Between the two 6002 bearings of a robot's pinion shaft, something must carry the clamping force from one inner ring to the other. The shaft is 15 mm in diameter. The inner rings measure 20.4 mm outside, and the outer rings sit against housing shoulders 39 mm apart, with a 29 mm bore between them. A screw at the shaft's end clamps pulley, rings and this part against the pinion's shoulder with about 5 kN, and all of them turn together at up to 750 rpm. One goes into each robot, 120 a year.

The length matters most. It is 39 mm, the same as the distance between the housing's shoulders. If it were shorter, tightening the screw would push the inner rings together and load the balls sideways.

The outside is 19 mm, so the end face stays 0.7 mm inside the edge of each inner ring and cannot rub on a seal. The bore is 15.2 mm and slides over the shaft without locating on it.

That leaves 102 mm² of section. The screw's 5 kN gives 49 MPa, which free-cutting steel carries with little shortening.

The sleeve is drilled and parted off bright bar, then faced to length, since flat and parallel ends keep the rings square.

CAD program (build123d, mm):

```python
"""Pinion spacer."""

import math
from build123d import *

BEARING = {"698": (8, 19, 6, 11.5), "6902": (15, 28, 7, 19.2), "6002": (15, 32, 9, 20.4)}
HOUSING_Z = (388, 445)


def front(y=0):
    """A sketch plane with x and z on it, looking toward -y."""
    return Plane.XZ.offset(-y)


def outline(plane, *corners):
    """A closed sketch through corners (u, v), or (u, v, radius) where one is rounded."""
    if sum(a[0] * b[1] - b[0] * a[1] for a, b in zip(corners, corners[1:] + corners[:1])) < 0:
        corners = corners[::-1]
    points, ends, arcs = [Vector(c[0], c[1]) for c in corners], [], []
    for k, (corner, at) in enumerate(zip(corners, points)):
        before, after = (points[k - 1] - at).normalized(), (points[(k + 1) % len(points)] - at).normalized()
        radius, half = corner[2] if len(corner) > 2 else 0, math.acos(max(before.dot(after), -1)) / 2
        ends.append((at + before * radius / math.tan(half), at + after * radius / math.tan(half)))
        arcs.append(radius and Edge.make_three_point_arc(ends[-1][0], at + (before + after).normalized() * radius * (1 / math.sin(half) - 1), ends[-1][1]))
    edges = []
    for k, arc in enumerate(arcs):
        start, end = ends[k][1], ends[(k + 1) % len(ends)][0]
        edges += [arc] * bool(arc) + ([Edge.make_line(start, end)] if (end - start).length > 1e-6 else [])
    return plane * Face(Wire(edges))


def turned(*profile):
    """Half the section of a round piece, from (diameter, z), to revolve about z."""
    return outline(front(), *[(d / 2, *rest) for d, *rest in profile])


def sleeve(bore, diameter, z0, z1):
    return turned((bore, z0), (diameter, z0), (diameter, z1), (bore, z1))


def ring(bore, diameter, length):
    with BuildPart() as part:
        revolve(sleeve(bore, diameter, 0, length), Axis.Z)
    return part.part


def spacer_sizes(bearing, length):
    """Between the inner rings of two bearings that span length."""
    bore, _, width, inner = BEARING[bearing]
    return bore + 0.2, math.floor(inner - 0.5), length - 2 * width


result = ring(*spacer_sizes('6002', HOUSING_Z[1] - HOUSING_Z[0]))
```
